A sheet-steel tower covers the beam column on top of our printer. Design the spacer that carries it on the vacuum chamber's roof. There are six to a machine, 72 a year.

The roof is 40 mm thick and must not be pierced; holes may go 21 mm into it. The machine's top cover, 2 mm thick, has its underside 53 mm above the roof. The tower's foot, a flat ring 48 mm wide and 4 mm thick, lies on the cover. Both have 9 mm holes over each spacer.

Seen from the beam axis, the spacers stand 233 mm to either side at 370 mm in front and 370 mm behind, and 308 mm to either side at 80 mm behind.

The tower weighs about 75 kg and reaches 1130 mm above the roof. A fitter may pull at its top with 300 N. The tower has to come off from above without disturbing the spacers.

The spacer bridges 53 mm and has to be fixed at both ends without a hole through the vacuum wall. An M10 stud, 15 mm long, screws into a blind hole in the roof, which keeps at least 19 mm of solid plate. At the top an M8 thread, 19 mm deep, takes a screw through foot and cover. An M8 × 20 reaches 14 mm into it. When the tower comes off, the spacers stay in the roof.

The load is small. A sideways pull of 300 N at the top lifts one spacer with at most 550 N (300 × 1130/616), and tilting on its shoulder adds about 220 N (50 × 53/12). At the stud's undercut, 7.6 mm across, that is 17 MPa.

So handling decides the section. Hexagon bar of 24 mm takes a spanner anywhere along its length, gives a broad shoulder on the roof and fits under the 48 mm ring.

The bar is sawn, then the stud is turned and both threads are cut on the lathe. In 304 it needs no paint, which would change its length.

The part in build123d (millimetres):

```python
"""Tower pillar."""

import math
from collections import namedtuple
from build123d import *

XP = (1, 0, 0)
YP = (0, 1, 0)
UP = (0, 0, 1)
HERE = Location()
ADD = Mode.ADD
CUT = Mode.SUBTRACT
TOP = 2245
SHEET = 2
CHAMBER_Z = (865, 2190)
PITCH = {3: 0.5, 4: 0.7, 5: 0.8, 6: 1, 8: 1.25, 10: 1.5, 12: 1.75, 16: 2, 20: 2.5, 30: 3.5}
Pillar = namedtuple("Pillar", "flats length stud hole")


def circle(d, count, z=0, start=0):
    return [tuple(Vector(d / 2, 0, z).rotate(Axis.Z, start + 360 * k / count)) for k in range(count)]


TOWER_PILLAR = Pillar(24, TOP - SHEET - CHAMBER_Z[1], (10, 15), (8, 19))


def rod(d, zs, *places, mode=ADD):
    """A cylinder between two heights of each place."""
    with Locations(*(places or [HERE])):
        with Locations((0, 0, sum(zs) / 2)):
            Cylinder(d / 2, abs(zs[1] - zs[0]), mode=mode)


def bore(d, zs, *places):
    rod(d, zs, *places, mode=CUT)


def rounded(points, closed):
    """Lines and arcs through (point, corner radius)."""
    corners = []
    for k, (p, r) in enumerate(points):
        if not r:
            corners.append([p])
            continue
        a, b = (points[k - 1][0] - p).normalized(), (points[(k + 1) % len(points)][0] - p).normalized()
        half = math.acos(a.dot(b)) / 2
        corners.append([p + a * (r / math.tan(half)), p + (a + b).normalized() * (r / math.sin(half) - r), p + b * (r / math.tan(half))])
    edges = []
    for k, corner in enumerate(corners):
        if len(corner) == 3:
            edges.append(Edge.make_three_point_arc(*corner))
        if closed or k < len(corners) - 1:
            edges.append(Edge.make_line(corner[-1], corners[(k + 1) % len(corners)][0]))
    return Wire(edges)


def outline(*points):
    """A sketch through (u, v) or (u, v, corner radius)."""
    return Face(rounded([(Vector(*p[:2]), p[2] if len(p) > 2 else 0) for p in points], closed=True))


def prism(sketch, axis, span, mode=ADD):
    """Extrudes a sketch along an axis; its u, v are y, z (X), x, z (Y) or x, y (Z)."""
    plane, way = {"X": (Plane.YZ, XP), "Y": (Plane.XZ, YP), "Z": (Plane.XY, UP)}[axis]
    extrude(sketch.moved(Pos(Vector(way) * min(span)) * plane.location), amount=abs(span[1] - span[0]), dir=way, mode=mode)


def turned(*points, at=HERE, arc=(0, 360), mode=ADD):
    """Revolves the profile (diameter, z[, corner radius]) about z."""
    profile = outline(*[(p[0] / 2, *p[1:]) for p in points]).moved(at * Rot(0, 0, arc[0]) * Plane.XZ.location)
    revolve(profile, Axis.Z.located(at), arc[1] - arc[0], mode=mode)


def stud(d, length, shoulder=0):
    """Profile of a threaded stud that hangs from a shoulder, with its relief to DIN 76."""
    pitch = PITCH[d]
    tip, core, relief = shoulder - length, round(d - 1.6 * pitch, 1), shoulder - 2 * pitch
    return [(0, tip), (core, tip), (d, tip + (d - core) / 2), (d, relief), (core, relief), (core, shoulder)]


def hexagon(flats, zs, mode=ADD):
    prism(outline(*[p[:2] for p in circle(flats / math.cos(math.pi / 6), 6)]), "Z", zs, mode)


def make_pillar(flats, length, thread, hole):
    """A hexagon spacer: a stud (thread, length) under z = 0, a tapped hole (thread, depth) at the far end."""
    with BuildPart() as pillar:
        hexagon(flats, (0, length))
        turned(*stud(*thread), (0, 0))
        bore(hole[0], (length - hole[1], length))
    return pillar.part


result = make_pillar(*TOWER_PILLAR)
```
